- Closes the top of a hand knob and hides the screw that holds it.
- Datum: floor of the round recess in the knob's top.
- Recess: 1.5 deep, 32.2 across at the floor and 32.4 at the mouth. The cap should finish level with the knob.
- In the middle of the floor is a round socket, 9.4 across for the first 2.8 of its depth; below that it narrows toward the screw.
- The M4 screw's head, 7 across, ends 3 below the floor.
- Pushed in by hand at assembly; must stay in when the knob is handled, and come out again for service.
- Oily fingers, up to 65 °C.
- One per pump, 3,000 pumps a year.

A cap that is pushed in by hand and later prised out has to give way, so it is moulded in TPE. The grade must stand mineral oil, in which the common styrenic ones swell and soften; a polyurethane one (TPU) does. It needs no clip and no glue.

The disc is 32 across and 1.5 thick. It fills the recess to the top, with 0.1 of play round it at the floor.

The holding is done by a hollow peg, 9.7 across in a socket of 9.4. The 0.3 of squeeze grips the socket's wall. The peg is hollow so that it can yield inward, and so that it draws less of a sink mark in the top than a solid one. Its wall is still 1.25 at the root, 83% of the disc's thickness, where about 60% is the usual limit. A faint ring may therefore show in the top; a textured surface hides it. The peg's end tapers over the last 0.4 to find the socket.

At 2.6 long the peg stops short of the socket's narrower part and the screw head, so the disc seats first.

A groove down the peg's outside, 1 wide and 0.5 deep, runs from the disc to the tip and lets the air out as the cap goes in. Without it the peg would shut air into the socket over its last 2.4 of travel and squeeze it from about 410 to 245 mm³. That is some 0.65 bar on a circle of 9.4, or 4 to 5 N, which can lift the cap again, as a soft peg's grip is only a few newtons. The socket's wall presses the peg in by 0.15 all round, which still leaves the groove about 0.35 deep.

The model, in CadQuery:

```python
"""Knob cap, as it sits in the knob: the recess's floor is at z = 22.5, and z points up."""

import cadquery as cq

KNOB_H = 22


def turned(profile):
    """A profile of (radius, height) revolved about the Z axis."""
    return cq.Workplane("XZ").polyline(profile).close().revolve(360, (0, 0), (0, 1))


KNOB_FROM, CAP_D, CAP_H, CAP_PEG = 2, 32, 1.5, 9.4
KNOB_TOP = KNOB_FROM + KNOB_H
VENT_W, VENT_DEEP = 1, 0.5  # groove down the peg's outside, which lets the air out of the socket

z, r = KNOB_TOP - CAP_H, CAP_PEG / 2
vent = cq.Workplane("XY", origin=(0, r + 0.15 - VENT_DEEP, z - 3)).box(VENT_W, 2, 3, centered=(True, False, False))

result = turned([
    (0, KNOB_TOP),
    (CAP_D / 2 - 0.03, KNOB_TOP),
    (CAP_D / 2, z),
    (r + 0.15, z),
    (r + 0.15, z - 2.2),
    (r - 0.2, z - 2.6),
    (r - 1, z - 2.6),
    (r - 1.1, z),
    (0, z),
]).cut(vent)
```
